- Top plate of the stand inside a robot's head. A ceiling-marker sensor hangs under it, and the removable crown cap is held on it without tools.
- Datum: the sensor's lens axis.
- Sensor, 90 g: a 24 mm lens that points up through the plate, and two M3 threads 31 mm ahead and behind.
- Stand: two 12 mm rods below, 33 mm either side and 12 mm behind the datum, each with an M4 screw from above.
- Cap: three 8 mm magnets on a 40 mm circle come down on the upper face, in a round mount 54 mm across.
- Room: at this height the cap's inside is an oval, 116 mm wide and 99 mm fore and aft.
- Yearly need: 200.

The cap's magnets need something to pull on, so the plate itself is steel and no separate keepers are fitted. Galvanised sheet, 2 mm thick, is laser-cut and deburred; the zinc saves painting a part that nobody sees.

It is a disc of 86 mm, which covers the ends of both rods and stays inside the cap's 99 mm. The centre hole of 24.5 mm lets the lens through with little play and leaves whole metal under all three magnets, which begin 16 mm from the axis.

The other holes are plain clearance holes: two of 3.4 mm for the sensor and two of 4.5 mm for the rods. All four screw heads lie outside the 54 mm mount, so the cap comes down flat on the steel. The plate has no bends or threads, and laser-cutting completes it.

The part in build123d (millimetres):

```python
"""Sensor plate."""

from build123d import *

CUT = Mode.SUBTRACT
SIDES = (1, -1)  # left, right
HEAD_Y = -12
ROD_X = 33
SENSOR_PLATE_D = 86
SENSOR_PLATE_T = 2
SENSOR_SCREW = 31
LENS_D = 24
CLEAR = {3: 3.4, 4: 4.5, 5: 5.5, 6: 6.6, 8: 9}


def bores(holes):
    """What drill, countersink and tap take away; depths run to the drill's point."""
    solids = []
    for h in holes:
        r, point = (h.ream / 2, 0) if h.ream else (h.d / 2, 0.3 * h.d)
        mouth = [(h.sink / 2, -0.5), (h.sink / 2, 0), (r, h.sink / 2 - r)] if h.sink else [(h.tap / 2, -0.5), (h.tap / 2, h.thread), (r, h.thread)] if h.tap else [(r, -0.5)]
        half = Face(Wire.make_polygon([(u, 0, v) for u, v in [(0, -0.5), *mouth, (r, h.depth - point), (0, h.depth)]]))
        solids.append(Plane(h.at, z_dir=Vector(h.along)) * Solid.revolve(half, 360, Axis.Z))
    return solids


RODS = [(s * ROD_X, 0) for s in SIDES]
SENSOR_FIXINGS = [(0, s * SENSOR_SCREW) for s in SIDES]
d = SENSOR_PLATE_D
t = SENSOR_PLATE_T
bore = LENS_D + 0.5
clear = [([(x, y - HEAD_Y) for x, y in RODS], 4), (SENSOR_FIXINGS, 3)]
holes = ()

with BuildPart() as plate:
    with BuildSketch():
        Circle(d / 2)
        Circle(bore / 2, mode=CUT)
        for places, m in clear:
            with Locations(*places):
                Circle(CLEAR[m] / 2, mode=CUT)
    extrude(amount=t)
    if holes:
        add(bores(holes), mode=CUT)

result = plate.part
```
